In the base joint of a robot, a motor beside the axis drives a hollow reducer through one pair of spur gears. Please design the large gear, 200 a year.

Datum: the shoulder on the reducer's input sleeve, on the joint's axis. Above it the sleeve has a spigot of 85.96 mm. The shoulder itself has six M6 threads, 8 mm deep, on a 106 mm circle. The motor's pinion has module 2, 28 teeth and a 20° pressure angle. Its axis is 110 mm away, and its teeth run from 2 mm below the shoulder to 20 mm above it. The housing leaves a room 178 mm in diameter, with its ceiling 21 mm above the shoulder.

The pinion gives up to 21 N m and turns at about 3,000 rpm, reversing constantly, in grease. Wear here shows as play at the torch.

The centre distance sets the teeth: 2 × 110 / 2 − 28 = 82. The tip diameter is then 168 mm, 5 mm clear of the housing all round.

The tooth load is 21 N m / 28 mm = 750 N. Over an 18 mm face that bends a tooth by only about 50 MPa, so strength is easy. Wear decides the material, because lost flank becomes play. I take 16MnCr5, hobbed and case-hardened. The face is 18 mm, so the pinion's 22 mm overlaps it by 2 mm at each side.

Hardening moves the bore, so it is ground to 86 mm afterwards, which centres the teeth on the spigot. Six M6 screws clamp the gear. Their heads sit in counterbores 7 mm deep; on the plain face they would stand 24 mm above the shoulder and hit the ceiling at 21. That leaves 11 mm under each head, and an M6 × 18 reaches 7 mm into the sleeve.

CAD program (CadQuery, mm):

```python
"""Centre gear."""

import math
import cadquery as cq


def polar(r, angle, at=(0, 0)):
    return at[0] + r * math.cos(math.radians(angle)), at[1] + r * math.sin(math.radians(angle))


def ring(circle, count, start=0, at=(0, 0)):
    return [polar(circle / 2, start + 360 * k / count, at) for k in range(count)]


CLEAR = {3: 3.4, 4: 4.5, 5: 5.5, 6: 6.6, 8: 9, 10: 11, 12: 13.5, 16: 18}  # ISO 273
J1_GEAR_SPOTS = ring(106, 6)
J1_MODULE = 2
J1_GEAR_TEETH = 82
BACKLASH = 0.06  # of the module, off each gear
GEAR_WIDTH, GEAR_BORE, GEAR_GRIP = 18, 86, 11
GEAR_TIP = J1_MODULE * (J1_GEAR_TEETH + 2)


def tooth_flank(module, teeth):
    """(radius, degrees from the tooth's middle) along a 20 degree involute flank, from root to tip."""
    pitch, pressure = module * teeth / 2, math.radians(20)
    base, root, tip = pitch * math.cos(pressure), pitch - 1.25 * module, pitch + module
    half = (math.pi / 2 - BACKLASH) / teeth + math.tan(pressure) - pressure
    radii = [root, *(max(root, base) + (tip - max(root, base)) * k / 4 for k in range(base < root, 5))]
    return [(r, math.degrees(half - math.tan(a := math.acos(min(base / r, 1))) + a)) for r in radii]


blank = (
    cq.Workplane("XY")
    .circle(GEAR_TIP / 2)
    .circle(GEAR_BORE / 2)
    .extrude(GEAR_WIDTH)
    .faces("|Z")
    .edges(cq.selectors.RadiusNthSelector(0))
    .chamfer(0.8)
    .faces("|Z")
    .edges(cq.selectors.RadiusNthSelector(-1))
    .chamfer(0.5)
    .faces(">Z")
    .workplane(origin=(0, 0, GEAR_WIDTH))
    .pushPoints(J1_GEAR_SPOTS)
    .cboreHole(CLEAR[6], 11, GEAR_WIDTH - GEAR_GRIP)
)
module = J1_MODULE
teeth = J1_GEAR_TEETH

flank, step = tooth_flank(module, teeth), 360 / teeth
near, far = [polar(r, a) for r, a in flank], [polar(r, step - a) for r, a in flank]
gap = (
    cq.Workplane("XY")
    .moveTo(*near[0])
    .spline(near[1:], includeCurrent=True)
    .lineTo(*polar(flank[-1][0] + module, step / 2))
    .lineTo(*far[-1])
    .spline(far[-2::-1], includeCurrent=True)
    .close()
    .extrude(GEAR_WIDTH)
)
gaps = cq.Workplane("XY").polarArray(0, 0, 360, teeth).eachpoint(lambda loc: gap.val().moved(loc))

result = blank.cut(gaps)
```
